Closes the top of a greased worm-gear housing under a turntable, to keep grease in and dust out.
- From the turntable's axis, the housing's top reaches 104 mm to one side, 76 mm to the other, and 76 mm to front and back.
- It has M4 threads at (-98, ±45) and (69, ±69) mm.
- The turntable's hub, 58 mm in diameter, turns in the middle.
- The turntable itself, 180 mm across, turns 5 mm above the housing.
- The lid must come off for greasing once the turntable is removed.
- Twenty a year.

With 5 mm of height to share, the lid is 3 mm thick and leaves 2 mm under the turntable. It carries no load, so this is stiff enough over the housing's walls.

It is a flat piece of 6061, 180 x 152 mm, that follows the housing's outline. All of it, including the four 4.5 mm screw holes, is laser-cut in one go.

The centre hole is 60 mm. A gap of 1 mm round the hub never rubs and holds back stiff gear grease; it is no seal against oil. The screw heads lie outside the turntable's rim, so their height doesn't matter.

The model, in CadQuery:

```python
"""Yaw lid."""

import cadquery as cq

CLEARANCE = {4: 4.5}
CORNER = 2
LEFT, HALF, LID = 104, 76, 3
LID_BOLTS = ((-98, -45), (-98, 45), (69, -69), (69, 69))
HUB = 58

lid = (
    cq.Workplane("XY")
    .box(LEFT + HALF, 2 * HALF, LID, centered=(False, True, False))
    .translate((-LEFT, 0, 0))
    .edges("|Z")
    .fillet(CORNER)
    .faces(">Z")
    .workplane(origin=(0, 0, LID))
    .hole(HUB + 2)
    .pushPoints(LID_BOLTS)
    .hole(CLEARANCE[4])
)

result = lid
```
